- The bearing housing on which a grab's shell swings.
- It holds two bronze bushes, 30 mm inside, 34 mm outside and 30 mm long, on a 30 mm pin.
- It sits midway between two beam plates, 78 mm apart. One end needs 2 mm for a friction washer, the other 2 mm for a shim and free play.
- Four 8 mm plates join the shell and its lever to it: two on each side, between 21 and 37 mm from the middle.
- Load: 25 kN across the pin in a full bite. A sideways push at the lip tilts it with 1.56 kN m. The washer presses on its end with 6 kN.
- Greased once a day, through an M6 nipple, in mud.
- Needed: 800 a year.

The tilting moment asks for bushes as far apart as possible. So the hub fills the room between the beam plates, less the two gaps: 74 mm. With a bush at each end, their centres stand 44 mm apart, and 1.56 kN m puts 35 kN on each. Over 30 x 30 mm that is 39 MPa, bearable for slow greased bronze. The full bite gives only 14 MPa.

Between the bushes 14 mm stay free as a grease chamber. The 6 mm nipple hole enters there, in the clear space between the inner plates.

It is turned from S355 tube, which welds well to the plates. The outside is 48 mm, for a 7 mm wall and broad end faces for washer and shim. Welding the two inner plates to it distorts the bore, so the 34 mm bush seats are bored afterwards.

CAD program (build123d, mm):

```python
"""Hub."""

from build123d import *

HUB_D = 48
HUB_L = 74
HUB_BORE = 34
LEAD = 0.5  # lead-in chamfer
CUT = Mode.SUBTRACT


def band(d0, d1, z0, z1, mode=Mode.ADD):
    at = Plane.XY.offset(z0)
    add(Solid.make_cylinder(d1 / 2, z1 - z0, at) - Solid.make_cylinder(d0 / 2, z1 - z0, at), mode=mode)


def drilled(d, at, way, depth):
    """A hole from at along way, which ends in the drill's point."""
    mouth = Plane(at, z_dir=way)
    add(Solid.make_cylinder(d / 2, depth, mouth), mode=CUT)
    add(Solid.make_cone(d / 2, 0, 0.18 * d, mouth.offset(depth)), mode=CUT)


with BuildPart() as hub:
    band(HUB_BORE, HUB_D, -HUB_L / 2, HUB_L / 2)
    chamfer(hub.edges().filter_by(GeomType.CIRCLE), LEAD)
    drilled(6, (0, 0, 0), (1, 0, 0), HUB_D)

result = hub.part
```
